Every cabinet of this family opens with the same key, and two go out with each: 40,000 a year. It enters a keyway 17.3 mm deep that tapers from 2.5 x 8.6 mm at the lock's face to 2.2 x 8.3 mm at its end, narrowed halfway up one side by a ward that stands out 0.8 mm and is 1.4 mm high. Five spring-loaded wafers, 1 mm thick, wait 3.5, 6, 8.5, 11 and 13.5 mm behind the lock's face. To free the lock, the blade's top edge must hold them within 0.25 mm of 3.1, 2.5, 3.1, 3.7 and 3.1 mm above the lock's axis; untouched, they hang 1.5 mm lower. Their springs press the blade onto the keyway's floor, which puts its centreline about 0.2 mm below the axis. It's turned by finger and thumb and carried on a ring.

A single cut pattern means the cuts can be part of the blanking die, with no key-cutting step. The material is 2 mm brass. Only the groove for the ward is milled afterwards, 2.5 mm wide and 0.8 mm deep, which leaves 1.2 mm of blade.

A shoulder stops against the lock's face and fixes the depth. The blade is 17 mm long and 8 mm high. The cuts' floors lie 0.15 mm above the required heights, at 3.25, 2.65, 3.25, 3.85 and 3.25 mm from the blade's centreline, to make up for most of its drop. Each floor is 1.6 mm long for a 1 mm wafer, and the flanks slope at 45 degrees so that the wafers ride over them both ways.

The tip is bevelled by 3.3 mm top and bottom. Its upper corner enters 0.7 mm above the centreline, under the lowest waiting wafer at 1.0 mm, and the bevel lifts each wafer in turn. The bow is 22 mm across with a 4.5 mm ring hole.

The part in FreeCAD (millimetres):

```python
"""Key. With its shoulder (x = 0) on the plug's face, each cut lifts its wafer level with the plug."""

import FreeCAD as App
import Part
from FreeCAD import Vector

FLANGE_T = 2.5
WAFER_PITCH = 2.5
WAFER_THROW = 1.5
KEY_CODE, KEY_CUTS = "BCBAB", {"A": 3.7, "B": 3.1, "C": 2.5}  # heights above the lock's axis
KEY_DROP = 0.15  # raises the cuts to make up for most of the key's drop onto the keyway's floor
KEY_T, BLADE_H, BOW_D, BOW_X, BOW_HOLE_D, SHOULDER_H = 2, 8, 22, -14, 4.5, 11
CUT_W, KEY_GROOVE_W, KEY_GROOVE_H, BLADE_L, KEY_POINT = 1.6, 2.5, 0.8, 17, 3.3
WAFER_YS = [1 + i * WAFER_PITCH for i in range(len(KEY_CODE))]


def prism(points):
    """Closed outline on the XY plane, extruded to the key's thickness."""
    wire = Part.makePolygon([Vector(x, y, 0) for x, y in points + points[:1]])
    return Part.Face(wire).extrude(Vector(0, 0, KEY_T))


key = prism([
    (0, -BLADE_H / 2),
    (BLADE_L - KEY_POINT, -BLADE_H / 2),
    (BLADE_L, -BLADE_H / 2 + KEY_POINT),
    (BLADE_L, BLADE_H / 2 - KEY_POINT),
    (BLADE_L - KEY_POINT, BLADE_H / 2),
    (0, BLADE_H / 2),
])

for y, cut in zip(WAFER_YS, KEY_CODE):
    notch = prism([
        (-CUT_W / 2, 0),
        (CUT_W / 2, 0),
        (CUT_W / 2 + WAFER_THROW, WAFER_THROW),
        (-CUT_W / 2 - WAFER_THROW, WAFER_THROW),
    ])
    notch.translate(Vector(FLANGE_T + y, KEY_CUTS[cut] + KEY_DROP, 0))
    key = key.cut(notch)

shoulder = Part.makeBox(-BOW_X, SHOULDER_H, KEY_T, Vector(BOW_X, -SHOULDER_H / 2, 0))
bow = Part.makeCylinder(BOW_D / 2, KEY_T, Vector(BOW_X, 0, 0)).cut(
    Part.makeCylinder(BOW_HOLE_D / 2, KEY_T, Vector(BOW_X - BOW_D / 4, 0, 0))
)

# clears the keyway's ward
groove_z = KEY_T - KEY_GROOVE_H
groove = Part.makeBox(
    BLADE_L + KEY_GROOVE_W / 2, KEY_GROOVE_W, KEY_GROOVE_H, Vector(0, -KEY_GROOVE_W / 2, groove_z)
).fuse(Part.makeCylinder(KEY_GROOVE_W / 2, KEY_GROOVE_H, Vector(0, 0, groove_z)))

result = key.multiFuse([shoulder, bow]).removeSplitter().cut(groove).removeSplitter()
Part.show(result)
```
